This is the back of a toy robot's torso: it holds three LR6 cells and closes on the front shell at y = 0 (x across, y forward, z up from the floor). The seam's outline is 86 mm wide near its top at z = 126.5 and 95 near z = 60, with screws at (±42.2, 70.3) and (0, 42.6). The head clasps a 60 × 33 neck whose flange lies at z = 133.2 to 134.8; Ø6 shoulder hubs cross at z = 109.5; legs 4.4 thick, centred at y = −2.45, swing ±8.2° about (±31, 85); stays 3.6 wide and also 4.4 thick swing with them about (±22, 73.5), through the same openings, which may not admit a 5 mm rod. Cells stand at 15.2 pitch, y = −26.4, between 0.4 mm contact plates at z = 60.8 and 117.2. The 53 × 64 door spans z = 57 to 121, with tabs at x = ±12, a latch at x = −12.6 and an M2 insert, Ø3 × 4, at (12.6, 53.4). A 70 N lean on the head must reach a plate edge at z = 122, y = −13 to −11.4. Yearly need: 200,000.

One ABS moulding does the work of housing, cell bay and load path. It is parted on the seam, with 1.6 mm walls, and everything draws fore and aft.

- The leg openings are notches in the seam edge, 4.9 mm wide. That leaves 0.25 mm on each side of a leg and should keep the rod out, but with only 0.1 mm to spare, so moulded slots must be gauged. Their ends lean 3.5° so that the mould's halves can close on each other there.
- The bay is sunk from outside. Slits hold the contact plates, and holes in the floor let their tails through.
- The door's seat leans with the back. Windows take its tabs and latch, and a boss holds the brass insert, because that screw is opened often.
- Two ribs under the top end in ramps that ride onto the plate's edge, less than 0.1 mm above it, so a lean on the head goes to the plate and not into the thin wall.
- Screw heads sink into Ø4.4 wells, and a 0.8 mm tongue lines up the seam.

The model, in CadQuery:

```python
"""Torso rear shell."""

import math
import cadquery as cq

WALL = 1.6  # head and torso
PLATE = 1.6  # floors, inner walls, limbs and shoes
RIB = 1.2
DRAFT = 1  # degrees
PIN_DRAFT = 0.6
SHUT_OFF = 3.5  # the lean of a notch's sides, where the mould's halves close on each other
ROOT_R = WALL / 2  # inside corners between walls
FIT = 0.1  # between pieces that lie in each other
PLAY = 0.25  # between pieces that move
LIP_H = 0.8
TORSO_LIP_INSET = 0.95
CLEAR_D = 2.5
WELL_D = 4.4
TUBE_D = WELL_D + 2 * RIB
TORSO_TOP = 126.5
TORSO = [(0, 35.4, 154), (48.7, 44.9, 18), (42.8, TORSO_TOP, 5), (-42.8, TORSO_TOP, 5), (-48.7, 44.9, 18)]
TORSO_DRAFT = 1.5
BACK_Y, BACK_Z, BACK_LEAN, BACK_CROWN, BACK_EDGE = -30.4, 89, 3.5, 460, 3.2
TORSO_SCREWS = [(42.2, 70.3), (-42.2, 70.3), (0, 42.6)]
NECK = [(30, 0, 0), (29, 16.5, 10), (-29, 16.5, 10), (-30, 0, 0), (-29, -16.5, 10), (29, -16.5, 10)]  # from above; its sides lean by the shut-off's angle
NECK_FLANGE_Z = (133.2, 134.8)
NECK_FLANGE = 2.5
SHOULDER_Z, SHOULDER_PAD_X, SHOULDER_PAD_R = 109.5, 45.1, 11.4
LEG_SLOT = (14, 54.5, -4.9)  # from this x out round the corner up to this z, and this far behind the seam: too narrow for a 5 mm finger
DOOR_W = 53
DOOR_Z = (57, 121)
DOOR_R = 5.7
DOOR_SEAT = 2.1
DOOR_TAB_X = 12
DOOR_TAB_W = 6
DOOR_TAB_ROOM = 2.4
LATCH_X = -12.6
LATCH_W = 10.4
LATCH_Z, FINGER_RAMP = (45.4, 48.6, 52), 2.2  # lower edges of the finger recess, the thumb tab and the window
DOOR_SCREW = (12.6, 53.4)
DOOR_EAR_W = 8.4
DOOR_SCREW_Y = -30.2
CAPTIVE_WAIST = (1.5, 5)
INSERT_D, INSERT_L, INSERT_Y = 3, 4, DOOR_SCREW_Y + CAPTIVE_WAIST[1] - 0.2
CELL_PITCH = 15.2
BAY_W, BAY_Z, BAY_FLOOR, BAY_RIM, BAY_WALL = 46, (60.8, 117.2), -19.2, -31.6, 1.6
CONTACT_W = 10
CONTACT_SLIT = 0.45
HUB_D = 6
LINKAGE_Y = -11.4
CHASSIS_TOP = 122
LEDGE_X = 32
LEDGE_RAMP = (2.5, 1.5)


def sin(degrees):
    return math.sin(math.radians(degrees))


def cos(degrees):
    return math.cos(math.radians(degrees))


def tan(degrees):
    return math.tan(math.radians(degrees))


def across(y):
    """The plane at depth y, seen from behind."""
    return cq.Plane.named("XZ", (0, y, 0))


def level(z):
    return cq.Plane.named("XY", (0, 0, z))


def beside(x):
    return cq.Plane.named("YZ", (x, 0, 0))


def rect(u0, u1, v0, v1, r=0):
    (u0, u1), (v0, v1) = sorted((u0, u1)), sorted((v0, v1))
    return [(u0, v0, r), (u1, v0, r), (u1, v1, r), (u0, v1, r)]


def outline(plane, corners, grow=0.0):
    """A closed outline through corners (u, v, radius), counterclockwise and convex, moved outward by grow."""
    points, turns = [cq.Vector(u, v, 0) for u, v, _ in corners], []
    for k, (point, (_, _, r)) in enumerate(zip(points, corners)):
        a, b = (points[k - 1] - point).normalized(), (points[(k + 1) % len(points)] - point).normalized()
        half, middle = math.degrees(a.getAngle(b)) / 2, (a + b).normalized()
        if r:
            centre = point + middle * (r / sin(half))
            turn = [centre + (p - centre).normalized() * (r + grow) for p in (point + a * (r / tan(half)), point, point + b * (r / tan(half)))]
        else:
            turn = [point - middle * (grow / sin(half))]
        turns.append([plane.toWorldCoords(p) for p in turn])
    edges = []
    for turn, following in zip(turns, turns[1:] + turns[:1]):
        if len(turn) == 3:
            edges.append(cq.Edge.makeThreePointArc(*turn))
        if (following[0] - turn[-1]).Length > 1e-5:
            edges.append(cq.Edge.makeLine(turn[-1], following[0]))
    return cq.Wire.assembleEdges(edges)


def pad(corners, root, tip, on=across, draft=DRAFT, grow=0.0):
    """A drafted rib, wall or pocket that has this outline at its tip."""
    if draft:
        wires = [outline(on(root), corners, grow + abs(tip - root) * tan(draft)), outline(on(tip), corners, grow)]
        solid = cq.Solid.makeLoft(wires, True)
    else:
        face = cq.Face.makeFromWires(outline(on(root), corners, grow))
        solid = cq.Solid.extrudeLinear(face, on(tip).origin - on(root).origin)
    return cq.Workplane(obj=solid)


def post(u, v, d, root, tip, on=across, draft=PIN_DRAFT):
    """A drafted boss or cored hole that is d across at its tip."""
    start, end = (on(w).toWorldCoords((u, v)) for w in (root, tip))
    plane, length = cq.Plane(start, on(0).xDir * 0.8 + on(0).yDir * 0.6, end - start), abs(tip - root)
    solid = cq.Solid.makeCone(d / 2 + length * tan(draft), d / 2, length) if draft else cq.Solid.makeCylinder(d / 2, length)
    return cq.Workplane(obj=solid.moved(cq.Location(plane)))


def hole(u, v, d, start, end, on=across):
    return post(u, v, d, start, end, on, 0)


def group(*parts):
    """Several bodies on one stack."""
    return cq.Workplane().newObject([shape for part in parts for shape in part.vals()])


def well(u, v, mouth, seat, on=across, d=WELL_D, clear=CLEAR_D):
    """The well that a screw's head sinks into, and the hole through its floor."""
    way = math.copysign(1, seat - mouth)
    return group(post(u, v, d, mouth, seat, on), hole(u, v, clear, seat - way, seat + way * (PLATE + 1), on))


def beyond(plane):
    """All that lies on the side of a plane to which its normal points."""
    return cq.Workplane(plane).box(500, 500, 250, centered=(True, True, False))


def both_sides(part):
    return group(part, part.mirror("YZ"))


def back_plane(depth):
    """A plane that leans with the back, this far inside its crown; its normal points outward."""
    normal = cq.Vector(0, -cos(BACK_LEAN), sin(BACK_LEAN))
    return cq.Plane(cq.Vector(0, BACK_Y, BACK_Z) - normal * depth, (1, 0, 0), normal)


def seat(height=0.0):
    """The plane this far outside the battery door's seat."""
    return back_plane(DOOR_SEAT - height)


def seat_y(z, height=0.0):
    origin = seat(height).origin
    return origin.y + (z - origin.z) * tan(BACK_LEAN)


def back(inset=0.0):
    """All that lies inside the crowned back."""
    r = BACK_CROWN - inset
    arc = [(r * sin(a), BACK_CROWN - r * cos(a)) for a in (-8, 0, 8)]
    return (
        cq.Workplane(level(-70))
        .moveTo(*arc[0])
        .threePointArc(arc[1], arc[2])
        .lineTo(arc[2][0], 50)
        .lineTo(arc[0][0], 50)
        .close()
        .extrude(130)
        .rotate((0, 0, 0), (1, 0, 0), -BACK_LEAN)
        .translate((0, BACK_Y, BACK_Z))
    )


def torso_skin(inset=0.0):
    """The back of the torso with its half of the neck; inside, it reaches past the seam."""
    deep, past = 42, 3 if inset else 0
    neck = pad(NECK, TORSO_TOP - 4, NECK_FLANGE_Z[1] + (9 if inset else -1), level, 0, -inset)
    return (
        pad(TORSO, past, -deep, draft=TORSO_DRAFT, grow=-inset - deep * tan(TORSO_DRAFT))
        .intersect(back(inset))
        .faces("<Y")
        .edges()
        .fillet(BACK_EDGE - inset)
        .union(neck.intersect(beyond(across(past))))
    )


def torso_wall(inset=0.0):
    """The skin, rounded under the head where the neck stands on it"""
    top, neck = TORSO_TOP - inset, NECK[0][0] + 1
    return (
        torso_skin(inset)
        .edges()
        .filter(lambda e: all(abs(v.X) < neck and top - 1 < v.Z < top + 0.5 for v in e.Vertices()))
        .fillet(ROOT_R + inset)
    )


def neck_flange():
    flange = pad(NECK, NECK_FLANGE_Z[0] - 1, NECK_FLANGE_Z[1] + 1, level, 0, NECK_FLANGE)
    return flange.intersect(pad(rect(-40, 40, *NECK_FLANGE_Z), 0, -(NECK[1][1] + NECK_FLANGE + 1), draft=PIN_DRAFT))


def torso_lip(inset, height):
    """The tongue runs round the torso as far as the neck."""
    return pad(TORSO, -0.3, height, grow=-inset)


def shoulder_pads():
    profile = [(42, 0), (SHOULDER_PAD_X + 0.2, 0), (SHOULDER_PAD_X - 0.1, SHOULDER_PAD_R), (42, SHOULDER_PAD_R + 0.2)]
    return both_sides(cq.Workplane("XZ", origin=(0, 0, SHOULDER_Z)).polyline(profile).close().revolve(180, (0, 0, 0), (1, 0, 0)))


def shoulder_bores():
    return both_sides(hole(0, SHOULDER_Z, HUB_D + PLAY, 40, 2 * SHOULDER_PAD_X, beside))


def leg_slots():
    """Their ends lean by the shut-off's angle"""
    x, z, y = LEG_SLOT
    return both_sides(pad(rect(x, 55, 30, z), LIP_H + 1, y, draft=SHUT_OFF))


DOOR = rect(-DOOR_W / 2, DOOR_W / 2, *DOOR_Z, DOOR_R)
BAY = rect(-BAY_W / 2, BAY_W / 2, *BAY_Z, 2.5)
DOOR_EAR = [(DOOR_SCREW[0] + s * DOOR_EAR_W / 2, z, r) for s, z, r in ((-1, DOOR_SCREW[1] - DOOR_EAR_W / 2, DOOR_EAR_W / 2), (1, DOOR_SCREW[1] - DOOR_EAR_W / 2, DOOR_EAR_W / 2),
                                                                        (1, DOOR_Z[0] + RIB, 0), (-1, DOOR_Z[0] + RIB, 0))]
FINGER_RECESS = rect(LATCH_X - LATCH_W / 2 - PLAY, LATCH_X + LATCH_W / 2 + PLAY, LATCH_Z[0], DOOR_Z[0] + 1, 1)
BRIDGE_W = CELL_PITCH + CONTACT_W
CONTACTS = [(-CELL_PITCH / 2, 0, BRIDGE_W), (CELL_PITCH / 2, 1, BRIDGE_W), (CELL_PITCH, 0, CONTACT_W), (-CELL_PITCH, 1, CONTACT_W)]  # x, end of the bay, width


def sunk(corners, height, grow=0.0):
    """A recess in the back, down to this height over the door's seat."""
    return pad(corners, BACK_Y - 8, BACK_Y + 8, grow=grow - 0.05).intersect(beyond(seat(height)))


def back_recesses(grow=0.0):
    """For the door, for the finger at its latch and for its screw's ear. The finger's runs out in a ramp."""
    foot = LATCH_Z[0] + FINGER_RAMP
    normal = cq.Vector(0, -1, 1).normalized()
    ramp = beyond(cq.Plane(cq.Vector(0, seat_y(foot, -0.3), foot) - normal * grow, (1, 0, 0), normal))
    return [
        sunk(DOOR, -grow, PLAY + grow),
        sunk(FINGER_RECESS, -0.3 - grow, grow).intersect(ramp),
        pad(DOOR_EAR, BACK_Y - 8, DOOR_SCREW_Y + PLATE + grow, grow=PLAY + grow),
    ]


def bay_body():
    """The door's seat and the bay from inside the torso. The bay's ends stay square under the contacts' tails"""
    mouth, floor, grow = BACK_Y - 6, BAY_FLOOR + PLATE, BAY_WALL - 0.2
    trough = pad(rect(-BAY_W / 2, BAY_W / 2, *DOOR_Z), mouth, floor, grow=grow)
    trough = trough.faces(">Y").edges("|Z").fillet(ROOT_R + BAY_WALL)
    body = back_recesses(PLATE)[0].union(pad(BAY, mouth, floor, grow=grow))
    seat_face = body.faces(cq.selectors.ParallelDirSelector(seat().zDir)).val()
    body = body.newObject(seat_face.innerWires()[0].Edges()).fillet(ROOT_R)
    inward = cq.Plane.named("ZX", (0, floor - ROOT_R - BAY_WALL - 1, 0))
    return body.cut(beyond(inward).cut(trough))


def bay_room():
    """Three cells side by side; the contacts slide into slits at both ends"""
    room = (
        pad(BAY, BAY_RIM - 1, BAY_FLOOR, draft=PIN_DRAFT, grow=-0.1)
        .intersect(pad(rect(-30, 30, BAY_Z[0] + 1.55, BAY_Z[1] - 1.55), BAY_RIM - 1, BAY_FLOOR, draft=PIN_DRAFT))
        .cut(both_sides(pad(rect(CELL_PITCH / 2 - RIB / 2, CELL_PITCH / 2 + RIB / 2, *BAY_Z), BAY_FLOOR + 1, BAY_FLOOR - 3.5)))
        .edges(">Y")
        .fillet(ROOT_R)
    )
    for x, end, width in CONTACTS:
        z, way = BAY_Z[end], 1 - 2 * end
        room = (
            room.union(pad(rect(x - width / 2 - 0.02, x + width / 2 + 0.02, z, z + way * CONTACT_SLIT), BAY_RIM - 1, BAY_FLOOR, draft=PIN_DRAFT))
            .union(pad(rect(x - width / 2 + 1, x + width / 2 - 1, z + way * 0.3, z + way * 3), BAY_RIM - 1, BAY_FLOOR, draft=PIN_DRAFT))
            .union(pad(rect(x - 2, x + 2, z, z + way), BAY_FLOOR - 1, BAY_FLOOR + PLATE + 1, draft=0))  # the tail goes through the floor
        )
    return room


def door_catches():
    """Windows for the latch and the two tabs; the tabs hook under the back's wall."""
    latch = pad(rect(LATCH_X - LATCH_W / 2 - PLAY, LATCH_X + LATCH_W / 2 + PLAY, LATCH_Z[2], DOOR_Z[0] + PLATE + PLAY), BACK_Y - 4, BACK_Y + 6, draft=0)
    x0, x1, top = DOOR_TAB_X - DOOR_TAB_W / 2 - PLAY, DOOR_TAB_X + DOOR_TAB_W / 2 + PLAY, DOOR_Z[1] + PLAY
    tab = pad(rect(x0, x1, DOOR_Z[1] - DOOR_TAB_ROOM, top + PLATE + PLAY), BACK_Y + 8, BACK_Y).cut(beyond(seat(FIT)))
    return group(latch, both_sides(tab))


def ledges(root, edge):
    """Ribs under the torso's top that pass a load on the head straight to the plates over the hips. Their tips are ramps that ride onto a plate's edge"""
    low, (run, rise) = CHASSIS_TOP + FIT, LEDGE_RAMP
    rib = pad(rect(LEDGE_X - RIB / 2, LEDGE_X + RIB / 2, low, TORSO_TOP), root, edge + run, draft=PIN_DRAFT)
    ramp = pad([(edge - run, low - rise, 0), (edge + run, low - rise, 0), (edge + run, low + rise, 0)], LEDGE_X - RIB, LEDGE_X + RIB, beside, 0)
    return both_sides(rib.cut(ramp))


mouth = BACK_Y - 6
room = (
    torso_wall(WALL)
    .cut(group(bay_body(), *back_recesses(PLATE)[1:]))
    .cut(
        group(
            post(*DOOR_SCREW, 2 * INSERT_D, mouth, INSERT_Y + INSERT_L + RIB),
            *(post(x, z, TUBE_D, mouth, 0) for x, z in TORSO_SCREWS),
            ledges(mouth, LINKAGE_Y),
        )
    )
)
shell = (
    torso_wall()
    .union(group(torso_lip(TORSO_LIP_INSET, LIP_H), neck_flange(), shoulder_pads()))
    .cut(room)
    .cut(group(*back_recesses()))
    .union(pad(BAY, BAY_FLOOR, BAY_RIM, grow=BAY_WALL - 0.2).intersect(beyond(seat(-0.5))))  # the bay's wall stands up into the door
    .cut(group(bay_room(), door_catches(), shoulder_bores(), leg_slots()))
    .cut(group(post(*DOOR_SCREW, INSERT_D + 2 * FIT, DOOR_SCREW_Y, INSERT_Y), hole(*DOOR_SCREW, INSERT_D, INSERT_Y, INSERT_Y + INSERT_L)))
    .cut(group(*(well(x, z, mouth, -PLATE) for x, z in TORSO_SCREWS)))
)

result = shell
```
